Two neutral bars run up our panel on plastic shelves in front of the earthed steel back wall. The shelves have seams and mould openings under the bars, so the bars are not fully insulated from the steel. This part closes those gaps, one behind each row of shelves; 12,000 a year.

With x from the panel's centre and z from the cabinet's floor: the shelf runs from x 80.5, where a rail stands, to x 119.5, and from z 135 to 601.5. Its underside is 1.5 mm from the wall. The bar's foot covers x 93 to 108 at 4 mm from the wall, up to z 588. The last seam is at z 520.5, and the last opening ends at z 584.5. Two posts reach back to the wall at x 117: 12 mm across at z 574, 16 mm at z 595.5. A screw lug begins at z 599.5.

Neutral must keep 12.7 mm from the steel. The same piece should serve left and right.

A flat strip that fills the 1.5 mm gap behind the shelf is enough. It is cut on a steel-rule die from flame-retardant polycarbonate sheet, so another panel length needs only another such die, not a mould. Transfer tape holds it until the shelf traps it against the wall. Turned over, it fits the other side.

The strip runs from x 81 to 119.5. A path from the bar's foot must go along a seam to the strip's edge and then round it, at least 11.5 + 1.5 = 13 mm, which meets the 12.7 mm.

Above z 567.6 its outer edge steps in to x 108.5 and so passes both posts with 0.5 mm to spare. No seam lies there, and the openings that remain are on the bar's inner side, more than 13 mm from that edge. The upper end is at z 598.5, 14 mm past the last opening and clear of the screw lug. The whole strip is 463 mm long and in one piece, since a joint would open a new path.

CAD program (FreeCAD, mm):

```python
"""Neutral liner. It lies behind a shelf's seams and mould openings, keeps the neutral 12.7 from the steel wall, and is cut back at two posts.
Drawn flat: x from the panel's centre, y up from the cabinet's floor (the brief's z), z out from the back wall."""

import FreeCAD as App
import Part
from FreeCAD import Vector

SPACE = 25.4
MODULE, MODULES = 3 * SPACE, 5
MODULE_ZS = [177.6 + k * MODULE for k in range(MODULES)]
HEAD_Z = MODULE_ZS[-1] + MODULE / 2
FOOT_END = -42.5
PAN_X = 119.5
PAN_WALL = 2.5
SHELF_H = 4
LINER_PLAY, LINER_END = 0.5, 78  # the liners under the neutral bars: their gap to rails and posts, and their upper end above HEAD_Z, the last seam
RAIL_X1 = 80.5
HEAD_POST = (117, 75)
BOND_POST_D = 12
POST_ROOT_D = 16
PORT_PITCH = MODULE / 8
NEUTRAL_Z = 164.5
LUG_PORT = 43
LUG_Z = NEUTRAL_Z + LUG_PORT * PORT_PITCH

UNDER_SHELF = SHELF_H - PAN_WALL

x0, x1 = RAIL_X1 + LINER_PLAY, HEAD_POST[0] - POST_ROOT_D / 2 - LINER_PLAY
foot, step, end = MODULE_ZS[0] + FOOT_END, LUG_Z - BOND_POST_D / 2 - LINER_PLAY, HEAD_Z + LINER_END

points = [(x0, foot), (PAN_X, foot), (PAN_X, step), (x1, step), (x1, end), (x0, end)]
outline = Part.makePolygon([Vector(x, y, 0) for x, y in points + points[:1]])
liner = Part.Face(outline).extrude(Vector(0, 0, UNDER_SHELF))
corners = [e for e in liner.Edges if e.BoundBox.ZLength > UNDER_SHELF / 2]
liner = liner.makeFillet(1, corners)

result = liner
Part.show(result)
```
